Each of a motor's twelve stator teeth is wound with 60 turns of 0.53 mm wire at 200 V, and needs insulation from both ends: 240,000 pieces a year, two to a tooth. Take the tooth's end face as zero height and the motor's axis as zero radius. The tooth is 6 wide, free between radii 21.2 and 31.5 with 0.4 fillets at both ends, and its stack is 28 long; neighbouring teeth stand 30 degrees apart. Paper 0.13 thick will cover the joint between the two pieces. At one end the coil's wires finish on two 1 mm pins with knurled feet, 6.2 long, at radius 32 and 7.5 degrees to each side, and a circuit board rests 5.8 above the tooth. The coil runs hot, and the piece must carry the wire's pull while it is wound.

I make half a bobbin, so that one mould serves both ends. PBT with glass fibre stands the heat and the wire's pull, and its V0 grade does not feed a fire. At 240,000 a year moulding is the only sensible way.

Two skirts line the slot sides and stop 0.05 short of the stack's middle, so that halves never collide. They start 1.05 thick and thin toward the tip, for half a degree of draft on each face. A saddle 1.2 thick with 1 mm corners carries the wire over the tooth's end without a sharp bend.

Between the cheeks, 8.1 mm of radius leaves about 22 mm² on each side, and 20.2 once the paper lines it. Sixty turns, each in a square of 0.57 with its enamel, take 19.5. That is tight in a wedge: they fit only when wound in order, each layer in the hollows of the one below. The inner cheek and a 4 mm wide tab on the outer one rise to 5.8 and carry the board. Posts 2.6 across hold the pins in holes of 0.99, 3 deep.

The part in FreeCAD (millimetres):

```python
"""Insulator. Half a bobbin: its saddle lies on the tooth's end at z = 0, and its two skirts line the slots to the middle."""

import math
import FreeCAD as App
import Part
from FreeCAD import Vector

SLOTS, SHEET, LAYERS = 12, 0.5, 56
CORE_L = SHEET * LAYERS
TOOTH_W = 6
TOOTH_R = 0.4
SHOE_X = 21.2
YOKE_X = 31.5
LINER_T, LINER_GAP, LINER_DRAFT, SADDLE_T, CHEEK_H, POST_H = 1.05, 0.05, 0.5, 1.2, 5.8, 4.6
PIN_R = 32
PIN_ANGLE = 7.5
PIN_D = 1
PIN_DEPTH = 3
PIN_PRESS = 0.01
POST_D = 2.6


def polar(radius, angle):
    return radius * math.cos(math.radians(angle)), radius * math.sin(math.radians(angle))


PINS = [polar(PIN_R, side * PIN_ANGLE) for side in (-1, 1)]  # start and finish of a coil


def slot_edge(x):
    """How far a tooth's insulator and coil may reach toward the neighbour's."""
    return x * math.tan(math.radians(180 / SLOTS)) - 0.25


def inset(height):
    """How far the draft draws a wall in over a height."""
    return height * math.tan(math.radians(LINER_DRAFT))


LINER_X0, LINER_X1, LINER_Y = SHOE_X + LINER_GAP, YOKE_X - LINER_GAP, TOOTH_W / 2 + LINER_GAP
BOBBIN_X0, BOBBIN_X1, BOBBIN_Y = LINER_X0 + LINER_T, LINER_X1 - LINER_T, LINER_Y + LINER_T
CHEEKS = [(LINER_X0, 2 * slot_edge(LINER_X0), CHEEK_H), (BOBBIN_X1, 2 * slot_edge(BOBBIN_X1), POST_H), (BOBBIN_X1, 4, CHEEK_H)]  # place, width, height; the board lies on the tall ones

inner_y, outer_y = slot_edge(LINER_X0), slot_edge(BOBBIN_X1)


def skirt_profile(z):
    """Outline of the skirt on the +y side, drawn in by the draft at z."""
    d = inset(-z)
    k = d * math.tan(math.radians(22.5))  # shift along the walls beside the 45 degree corner
    points = [(LINER_X0 + d, LINER_Y + d), (LINER_X1 - TOOTH_R - k, LINER_Y + d), (LINER_X1 - d, LINER_Y + TOOTH_R + k),
              (LINER_X1 - d, outer_y - d), (BOBBIN_X1 + d, outer_y - d), (BOBBIN_X1 + d, BOBBIN_Y - d),
              (BOBBIN_X0 - d, BOBBIN_Y - d), (BOBBIN_X0 - d, inner_y - d), (LINER_X0 + d, inner_y - d)]
    return Part.makePolygon([Vector(x, y, z) for x, y in points + points[:1]])


def cheek(x, width, height):
    """Upright wall with draft on all four sides."""
    d = inset(height)
    wedge = Part.makeWedge(x, 0, -width / 2, -width / 2 + d, x + d,
                           x + LINER_T, height, width / 2, width / 2 - d, x + LINER_T - d)
    wedge.rotate(Vector(0, 0, 0), Vector(1, 0, 0), 90)
    return wedge


# skirts
skirt = Part.makeLoft([skirt_profile(0), skirt_profile(LINER_GAP - CORE_L / 2)], True, True)
skirts = [skirt, skirt.mirror(Vector(0, 0, 0), Vector(0, 1, 0))]

saddle = Part.makeBox(BOBBIN_X1 - BOBBIN_X0 + LINER_T, 2 * BOBBIN_Y, SADDLE_T,
                      Vector(BOBBIN_X0 - LINER_T / 2, -BOBBIN_Y, 0))
saddle = saddle.makeFillet(1, [e for e in saddle.Edges
                               if e.BoundBox.ZMin > SADDLE_T / 2 and abs(e.CenterOfMass.y) > BOBBIN_Y / 2])

cheeks = [cheek(x, width, height) for x, width, height in CHEEKS]
posts = [Part.makeCone(POST_D / 2, POST_D / 2 - inset(POST_H), POST_H, Vector(x, y, 0)) for x, y in PINS]
holes = [Part.makeCylinder((PIN_D - PIN_PRESS) / 2, PIN_DEPTH, Vector(x, y, POST_H - PIN_DEPTH)) for x, y in PINS]

insulator = saddle
for piece in skirts + cheeks + posts:
    insulator = insulator.fuse(piece).removeSplitter()
for hole in holes:
    insulator = insulator.cut(hole)

result = insulator.removeSplitter()
Part.show(result)
```
